A lifting hook is built from three layers of plate, with a latch in the middle one. The outer layers exist; design the middle layer. Positions are from the throat's centre, x towards the mouth and y up. Angles run anticlockwise from x.

- Outer plates: 20 mm each, hook 55 mm thick overall. Throat 90 mm, mouth opening at −25°, crown radius 115, foot 150 mm wide at y = −310, chin at (108, −165), corners at the chin and mouth rounded to 12 mm.
- Latch: 14 mm thick, pivot at (72, −111), hub radius 20, reach 86. It turns 33°.
- The latch needs a solid stop at each end of its turn. Seen from the pivot, its flanks arrive at 238° when open and 275° when shut.
- Shut, it presses on its stop with up to 260 Nm, over a flank that reaches 32 mm from the pivot.
- Lifting load: 31 kN per hook, including shock.
- 40 a year.

The total thickness leaves 15 mm, which gives the 14 mm latch 1 mm of side play. S355 plate, laser-cut, welds to the outer layers, and I keep their outline so that all three share the lift. At the hook's back the section is 70 × 55 mm. With 31 kN acting 80 mm away, and reckoned as a curved beam, it sees about 87 MPa at the throat, bending and tension together. That is about a quarter of the plate's yield strength.

Around the pivot I clear a sector of 89 mm radius, 3 mm more than the latch's reach. One wedge stays standing in it, between 238° and 275°. This finger stops the latch at both ends of its turn, so no separate stop pins are needed.

A 22 mm radius clears the hub. The shut latch then bears on 10 × 14 mm of the finger: 260 Nm at 27 mm is 9.6 kN, or 69 MPa. Behind the cleared space more than 80 mm of the hook's back remains.

The part in build123d (millimetres):

```python
"""Hook core."""

from functools import cache
from math import asin, atan2, cos, degrees, hypot, radians, sin
from build123d import *

CORE_T = 15
HOOK_FOOT = 100
HOOK_Z = 410
HOOK_R, THROAT_D, MOUTH_ANGLE, HOOK_BASE, HOOK_CHIN = 115, 90, -25, 150, (108, -165)
LATCH_AT = (72, -111)
LATCH_HUB = 20
LATCH_L = 72
LATCH_W = 28
LATCH_FINGER = (238, 275)


def polar(r, angle, centre=(0, 0)):
    return (centre[0] + r * cos(radians(angle)), centre[1] + r * sin(radians(angle)))


def tangent(point, r, hand):
    """Where a line from the point touches the circle r about the origin."""
    return polar(r, degrees(atan2(point[1], point[0])) + hand * (90 - degrees(asin(r / hypot(*point)))))


def hook_outline():
    """Drawn about the middle of the throat; the mouth opens towards x."""
    heel = (-HOOK_BASE / 2, HOOK_FOOT - HOOK_Z)
    back, brow = tangent(heel, HOOK_R, -1), tangent(HOOK_CHIN, HOOK_R, 1)
    with BuildSketch() as outline:
        with BuildLine():
            Polyline(back, heel, (-heel[0], heel[1]), HOOK_CHIN, brow)
            ThreePointArc(brow, (0, HOOK_R), back)
        make_face()
        with Locations(polar(HOOK_R, MOUTH_ANGLE)):
            SlotCenterToCenter(2 * HOOK_R, THROAT_D, rotation=MOUTH_ANGLE, mode=Mode.SUBTRACT)
        fillet(outline.vertices().filter_by(lambda v: v.X > HOOK_BASE / 2 + 1), 12)
    return outline.sketch


def sector(r, start, end):
    with BuildSketch() as wedge:
        with BuildLine():
            Polyline(polar(r, end), (0, 0), polar(r, start))
            CenterArc((0, 0), r, start, end - start)
        make_face()
    return wedge.sketch


@cache
def make_hook_core():
    """The middle layer of a hook: it leaves room for the latch, and its finger stops the latch at both ends."""
    room = LATCH_L + LATCH_W / 2 + 3
    with BuildPart() as part:
        with BuildSketch():
            add(hook_outline())
            with Locations(LATCH_AT):
                add(sector(room, LATCH_FINGER[1] - 360, LATCH_FINGER[0]), mode=Mode.SUBTRACT)
                Circle(LATCH_HUB + 2, mode=Mode.SUBTRACT)
        extrude(amount=CORE_T)
    return part.part


result = make_hook_core()
```
